This vessel holds a drone's 20 litres of pesticide or liquid fertiliser, plus 5% air. Datum: centre of the frame, level with the tops of two load cells; x aft, z up.

It is lowered in from above and rests loose on the cells, which cover x −105 to −11, y ±135 to ±155. Below them it has y ±135 between the beams, and x −215 to 79, where the battery begins. Above, the nose fairing starts at x −182. Four 45° wedge stops point inward at x −122 and 48, y ±107, z −62 to −78, and should leave about 1.5 mm of play.

The filler cap needs a neck 130 mm across at x −38, with four lugs 30 mm wide and 2.2 mm proud, undersides 9 mm below the rim. Each has a ramp and a stop for one of the cap's 24 mm claws. The floor takes pumps at x −16 (26 mm hole, 7 mm holes 24 mm either side) and a level switch at x −68 (12 mm hole). The ground is at z −585; the pumps need 80 mm.

Full thrust, 4 x 290 N on 52 kg, makes the load of the full tank (22 kg) 490 N. Yearly need: 20,000.

A closed vessel of 20 litres with a narrower neck suits blow moulding, and HDPE resists farm chemicals. Neck and lugs are formed in the mould; only the floor's holes are drilled.

The beams leave too little width for the whole volume, so I put some of it above them. A head 312 mm wide overhangs a 260 mm body. The ledge between them rests on the load cells. Inside its rounded edge and the head's cut front corners it carries 490 N over about 2 x 85 x 9 mm, or 0.32 MPa. The 2.5 mm wall also bends there, so a full tank must be tested for creep.

The body's corners are cut at 45° to meet the stops. These flats run straight down past them, so the tank can be lowered in although it grows longer further down. Toward the bottom the walls slope in to a small floor, 285 mm below the cells, and the liquid gathers at the pumps.

The outer edges of head and body are rounded by 12 mm, so the wall does not thin too much there as it blows out. The estimated volume under the roof is 21 litres.

CAD program (build123d, mm):

```python
"""Tank. The solid's origin is on the neck's axis at the floor; the constants count x from the frame's centre and heights from the ground."""

from collections import namedtuple
from functools import cache
from build123d import *

UP = (0, 0, 1)
PITCH = {3: 0.5, 4: 0.7, 5: 0.8, 6: 1, 8: 1.25, 10: 1, 20: 1.5}
EDGE_R = 8
TANK_WALL, TANK_R, SHOULDER_Z, TANK_TOP, TANK_FLOOR = 2.5, 12, 585, 708, 300
TANK_HEAD = [(SHOULDER_Z, -178, 72, 156, 80, 42), (676, -175, 69, 150, 77, 41), (TANK_TOP, -148, 46, 118, 58, 32)]
TANK_BODY = [(630, -158, 53, 130, 60, 29), (366, -180, 74, 130, 82, 50), (TANK_FLOOR, -102, 30, 80, 26, 26)]  # 21 litres under the roof: 20, and 5% of air
NECK_X = -38
NECK_D = 130
NECK_H = 18
LUG_W = 24
LUG_T = 2.2
LUG_DROP = 9
SUMP_X = -16
LEVEL_X = -68
LEVEL_D = 12
SUMP_SCREWS = (-24, 24)
SUMP_PORT = 26
Hole = namedtuple("Hole", "at along d depth kind", defaults=["drill"])  # kind: drill, flat (bottom), ream or tap


def outline(points, r=0):
    """A polygon with rounded corners; a point's third number is its own radius."""
    if sum(a[0] * b[1] - a[1] * b[0] for a, b in zip(points, points[1:] + points[:1])) < 0:
        points = points[::-1]
    with BuildSketch() as sketch:
        Polygon(*[p[:2] for p in points], align=None)
        for p in points:
            if radius := (p[2] if len(p) > 2 else r):
                fillet(sketch.vertices().sort_by_distance((p[0], p[1], 0))[0], radius)
    return sketch.face()


def mirrored(half):
    """Completes an outline that is symmetric about its x axis."""
    return half + [(p[0], -p[1], *p[2:]) for p in half[::-1] if p[1]]


def pad(sketches, z0, z1, draft=0, mode=Mode.ADD, on=Plane.XY):
    """Extrudes sketches from z0 to z1 above a plane; they narrow by the draft on the way."""
    solids = []
    for sketch in sketches if isinstance(sketches, list) else [sketches]:
        solid = Solid.extrude(sketch, (0, 0, abs(z1 - z0)))
        if draft:
            solid = solid.draft(solid.faces() - solid.faces().filter_by(Plane.XY), Plane.XY, draft)
        solids.append((solid if z1 > z0 else solid.mirror(Plane.XY)).moved(on.location * Location((0, 0, z0))))
    if mode != Mode.PRIVATE:
        add(solids, mode=mode)
    return solids[0]


def turned(profile, r=0, mode=Mode.ADD, at=Location()):
    """Revolves a profile of (radius, z) about z."""
    add(Solid.revolve(outline(profile, r).moved(Plane.XZ.location), 360, Axis.Z).moved(at), mode=mode)


def drill(holes):
    for h in holes:
        core, deep = (h.d - PITCH[h.d], h.depth + 2.5 * PITCH[h.d]) if h.kind == "tap" else (h.d, h.depth)
        runout = [(core / 2, h.depth), (core / 2, deep)] if h.kind == "tap" else []
        point = 0 if h.kind == "flat" else 0.3 * core
        turned([(0, 0), (h.d / 2, 0), (h.d / 2, h.depth), *runout, (0, deep + point)], mode=Mode.SUBTRACT, at=Plane(h.at, z_dir=h.along).location)


@cache
def facets(rows, r, inset):
    points, way = [], 1 if rows[-1][0] > rows[0][0] else -1
    for k, (z, x0, x1, half, c0, c1) in enumerate(rows):
        x0, x1, half, c0, c1 = x0 + r, x1 - r, half - r, c0 - r / 2, c1 - r / 2
        z -= way * r * (k == len(rows) - 1)
        points += [(x, y, z) for x, y in mirrored([(x0, half - c0), (x0 + c0, half), (x1 - c1, half), (x1, half - c1)])]
    with BuildPart() as core:
        ConvexPolyhedron(points, align=None)
    return core.solid().offset_3d(None, r - inset, kind=Kind.ARC)


def faceted(rows, inset=0, r=EDGE_R):
    """A faceted solid through eight-sided rows, all edges rounded; with an inset, the room inside a wall."""
    return facets(tuple(rows), r, inset)


TANK_HOLES = [Hole((x - NECK_X, 0, 0), UP, d, TANK_WALL + 2, "flat") for x, d in [(SUMP_X, SUMP_PORT), (LEVEL_X, LEVEL_D)] + [(SUMP_X + dx, 7) for dx in SUMP_SCREWS]]


def tank_skin(inset=0, neck=NECK_H):
    """About the neck's axis, up from the floor."""
    top, shoulder, r = TANK_TOP - TANK_FLOOR, SHOULDER_Z - TANK_FLOOR + inset, NECK_D / 2
    under = top + NECK_H - LUG_DROP
    with BuildPart() as skin:
        for rows in (TANK_HEAD, TANK_BODY):
            add(faceted([(z - TANK_FLOOR + (TANK_R if k == 0 else 0), x0 - NECK_X, x1 - NECK_X, *rest) for k, (z, x0, x1, *rest) in enumerate(rows)], inset, TANK_R))
        ledge = skin.faces().filter_by(Plane.XY).filter_by_position(Axis.Z, shoulder - 0.1, shoulder + 0.1)[0]
        fillet(ledge.inner_wires()[0].edges(), 1.5 + inset)
        turned([(0, top - 20), (r + 4, top - 20), (r + 4, top - inset), (r - inset, top - inset, 2 + inset), (r - inset, top + neck), (0, top + neck)])
        if not inset:  # four bayonet lugs, each with a ramp at one end and a stop at the other
            with BuildPart():
                for k in range(4):
                    side = outline([(-16, under + 1), (-6, under), (LUG_W / 2, under), (LUG_W / 2, under - 4), (LUG_W / 2 + LUG_T, under - 4),
                                    (LUG_W / 2 + LUG_T, under + LUG_T), (-16, under + LUG_T)])
                    pad(side, 0, -NECK_D, on=Plane.XZ.rotated((0, 0, 90 * k)))
                turned([(r - 1, top), (r + LUG_T, top), (r + LUG_T, top + NECK_H), (r - 1, top + NECK_H)], mode=Mode.INTERSECT)
    return skin.part


with BuildPart() as tank:
    add(tank_skin())
    add(tank_skin(TANK_WALL), mode=Mode.SUBTRACT)
    drill(TANK_HOLES)

result = tank.part
```
